- Job: one of four uprights that carry the upper body of an indoor display robot. Four a year.
- Ends: it stands between a 4 mm floor plate and a 3 mm top plate, 475 mm apart. Each plate has a 5.5 mm hole on the post's axis.
- Sides: everything bolted to it lies 10 mm from its axis and takes M4 screws. Heights above the floor plate:
  - inner face: 353 and 443 on all posts, plus 229 on front posts or 122 on rear ones
  - outer face, front posts: 30, 250, 455
  - back face, rear posts: 30, 240, 450
  - front face, rear posts: 160, 310
- These heights are set at assembly and may shift by a few millimetres.
- Load: about 150 N of compression when a visitor leans on the head.

The load is small: 150 N on about 175 mm² is under 1 MPa. The real demand is 28 side fixings over four posts, at heights that may shift. A plain bar would need each one drilled and tapped in the right place, and front and rear posts would differ.

A 20 × 20 mm aluminium profile with a 6 mm slot in every face puts its faces 10 mm from the axis, as the neighbours need. M4 slot nuts slide to any height, so one post serves all four corners.

It is sawn to 475 mm. Square ends matter, since the four lengths set the top plate level. The profile's 4.2 mm core hole is the right size for an M5 thread, so each end is tapped 16 mm deep without drilling. A 16 mm screw then engages 12 mm through the floor plate and 13 through the top plate.

The model, in FreeCAD:

```python
"""Post."""

import math
import FreeCAD as App
import Part
from FreeCAD import Vector

POST_THREAD = 16  # depth of the M5 thread in each end
POST = 20
POST_L = 475
SLOT, SLOT_LIP, SLOT_W, SLOT_DEEP, POST_CORE = 6, 1.8, 11, 6.35, 4.2


def polar(radius, degrees):
    return radius * math.cos(math.radians(degrees)), radius * math.sin(math.radians(degrees))


def circle_of(diameter, count, start=0):
    return [polar(diameter / 2, start + 360 * k / count) for k in range(count)]


def post_section():
    """20 x 20 profile with four slots of 6."""
    face, lip, floor = POST / 2, POST / 2 - SLOT_LIP, POST / 2 - SLOT_DEEP
    slot = [(face, SLOT / 2), (lip, SLOT / 2), (lip, SLOT_W / 2), (SLOT_W / 2 + 1.1, SLOT_W / 2), (floor, floor - 1.1)]
    side = [(face - 1, -face), (face, 1 - face), *[(x, -y) for x, y in slot], *slot[::-1]]
    return [(round(x * c - y * s, 3), round(x * s + y * c, 3)) for c, s in circle_of(2, 4) for x, y in side]


points = [Vector(x, y, 0) for x, y in post_section()]
post = Part.Face(Part.makePolygon(points + points[:1])).extrude(Vector(0, 0, POST_L))
post = post.cut(Part.makeCylinder(POST_CORE / 2, POST_L))
for z in (POST_L - POST_THREAD, 0):
    post = post.cut(Part.makeCylinder(5 / 2, POST_THREAD, Vector(0, 0, z)))

result = post
Part.show(result)
```
